Design the floor of the left section of a welded box bridge, 5,250 long. Datum: its left end, x along the bridge, y from the centreline.

On top stand two side walls with outer faces at y = ±500, end plates 20 thick, and cross walls at x = 140 and every 810 after it. Four cable-trough arms, 80 wide, lie on the rear edge from y = 520 outward. Outside the walls, ribs reach y = ±585. Two straps 50 wide cross the underside at x = 2,270 and 4,700.

Columns bolt on from below. Their heads cover x = -10 to 690 and 3,950 to 4,650, and have holes for M20 at x = 90, 340, 590, 4,050, 4,300 and 4,550, y = ±555. The bolts should go in from below alone.

A 2.4 t carriage runs over the 3,960 span between columns. The closed box, 400 deep, should stay reachable inside. One a year.

The floor is the tension side of the box. A 2.4 t load at mid-span and the bridge's own weight give about 35 kN m, or some 92 kN in the floor.

One S355 plate, 5,250 x 1,200 x 20 mm, does it. The width leaves 45 mm outside the bolt rows. Four windows of 530 x 660 mm open the box from below and save about 220 kg. Beside a window 540 x 20 mm of plate remains, so the stress is 92,000 / 10,800 = 8.5 MPa.

The windows are centred at x = 1,080, 1,890, 2,700 and 3,510. There they stay clear of both column heads and of the straps. A cross wall passes over each and is welded beside it. Their corners have a 20 mm radius.

The twelve M20 holes are tapped through the plate, so the bolts need no nuts. It is laser cut, then drilled and tapped in a jig.

The model, in CadQuery:

```python
"""Left bottom flange."""

import cadquery as cq

EDGE_BREAK = 0.3  # the open edges of the large plates are dressed with a hand beveller, as no barrel takes them
COLUMN_XS = (340, 4300, 6300, 9700)
HEAD_BOLTS = [(x, y) for x in (-250, 0, 250) for y in (-555, 555)]
HEAD_BOLT_D = 20
FLANGE_T = 20
FLOOR_W = 1200
LENGTH = 5250
WINDOW_XS = [1080 + 810 * k for k in range(4)]
WINDOW, WINDOW_R = (530, 660), 20

column_bolts = [(column + x, y) for column in COLUMN_XS for x, y in HEAD_BOLTS if 0 < column + x < LENGTH]

# Openings with round corners
windows = (
    cq.Workplane("XY")
    .pushPoints([(x, 0) for x in WINDOW_XS])
    .rect(*WINDOW)
    .extrude(FLANGE_T)
    .edges("|Z")
    .fillet(WINDOW_R)
)

flange = (
    cq.Workplane("XY")
    .box(LENGTH, FLOOR_W, FLANGE_T, centered=(False, True, False))
    .cut(windows)
)

# Chamfers outline and openings on both faces
flange = flange.faces("<Z or >Z").edges().chamfer(EDGE_BREAK)

# Tapped holes
flange = (
    flange.faces(">Z")
    .workplane(origin=(0, 0, FLANGE_T))
    .pushPoints(column_bolts)
    .hole(HEAD_BOLT_D)
)

result = flange
```
